A hydraulic hand tool that works in any attitude keeps its oil in a sealed case without an air space. This part makes up the changes in oil volume, with outside air on its other side.

- Each stroke takes 707 mm² x 51 mm = 36 cm³ from the case, three times a minute. Warm oil needs 20 cm³ more room than cold.
- It seals on a flat plate face, round a 16 mm shaft. The face has a land of 40 to 54 mm diameter, 1 mm high.
- A steel ring, 32.5 to 61.5 mm across and 3 mm thick, clamps the part down to the land. Screw tips stand 1 mm beyond it, and a vent passes through it.
- Room: a 66 mm bore, 45 mm deep from the face. A 28 mm shaft seal later passes through the middle.
- Mineral oil.
- 3,000 a year.

Oil leaves and returns at every stroke, so the wall should roll rather than stretch. I make a ring-shaped bag with a fold 16 mm deep in its oil side. As oil leaves, air enters through the vent and the fold rolls out. I estimate 50 cm³ against the 36 needed, still to be tested. Warm oil squeezes the air space instead.

NBR withstands mineral oil. Compression moulding gives the 1 mm wall, and the rubber lets the lips stretch off the core.

The bag is 29.6 mm inside, 64.4 mm outside and 27 mm long. That leaves 0.8 mm a side both to the shaft seal passing through and to the bore. With cold oil the fold's underside lies 10 mm from the face, 5 mm clear of the screw tips. Warm oil presses it down, and rolling through those 5 mm makes room for only about 8 of the 20 cm³. So the fold can land on tips that stand beyond the ring, and they may pierce the 1 mm wall and let oil out through the vent. I therefore ask the plate's designer to seat the screws' heads 1.5 mm farther from the ring, in counterbores 5.5 mm deep instead of 7. The tips then end 0.5 mm below the ring's surface, and 2.5 mm of thread, five turns, still holds in it.

The fold can then roll 6 mm, down to the ring, which makes room for about 10 cm³. The other 10 must come from the walls folding in. The bag holds 31 cm³ of air above the ring, so there is enough to give, but this too is still to be tested. The vent lies right under the fold, which can cover it and shut the air in. Oil pressure would then rise on the shaft seal. So I ask the ring's designer for a groove across its face on the bag's side, through the vent and out to both edges, 2 mm wide and 1 mm deep. The bag's own shape suits the screws' new seating and this groove as it is.

Two lips, 1.25 mm thick, lie either side of the land. The ring stops on the land at 1 mm, so they are always squeezed by a fifth.

The model, in build123d:

```python
"""Air bag."""

from functools import cache
from build123d import *

def both_sides(half):
    return half + [(u, -v, *r) for u, v, *r in reversed(half) if v]


CENTRE = [(0, 0)]
BAG_R = 23.5
BAG_W = 17.4
BAG_L = 27
BAG_FOLD = 11
BAG_WALL = 1
BAG_LIP = 1.25
LAND_W = 7


def outline(points):
    """A face from corners, rounded where they have a radius."""
    face = Face(Wire.make_polygon([p[:2] for p in points]))
    for u, v, radius in (p for p in points if len(p) == 3):
        face = face.fillet_2d(radius, [face.vertices().sort_by_distance((u, v, 0))[0]])
    return face if face.normal_at().Z > 0 else -face


def pins(plane, places, d, length, mode=Mode.ADD):
    with Locations(*[plane.location * Pos(u, v, length / 2) for u, v in places]):
        Cylinder(d / 2, abs(length), mode=mode)


def holes(plane, places, d, depth):
    """Holes into the plane; a negative depth goes the other way."""
    pins(plane, places, d, -depth, Mode.SUBTRACT)


def level(z, way=1):
    return Plane((0, 0, z), (1, 0, 0), (0, 0, way))


def bag_ring(width, length):
    return make_ring(2 * BAG_R - width, 2 * BAG_R + width, length)


def bag_body(inset, start):
    """The air bag as a solid, or with an inset the air in it."""
    flank, crest = BAG_W / 2 - inset, BAG_L - inset
    half = [(start, flank), (crest, flank - 0.5, 2.6 - inset), (crest, 2.7 + inset, 2.6 - inset), (BAG_FOLD - inset, 2.4 + inset, 2.2 + inset)]
    with BuildPart() as body:
        revolve(Plane.ZX * Pos(0, BAG_R) * outline(both_sides(half)), Axis.Z)
    return body.part


@cache
def make_ring(bore, outside, length):
    with BuildPart() as ring:
        pins(level(0), CENTRE, outside, length)
        if bore:
            holes(level(length), CENTRE, bore, length)
    return ring.part


with BuildPart() as bag:
    add(bag_body(0, 0))
    add([bag_body(BAG_WALL, BAG_LIP), bag_ring(LAND_W + 0.4, BAG_LIP)], mode=Mode.SUBTRACT)

result = bag.part
```
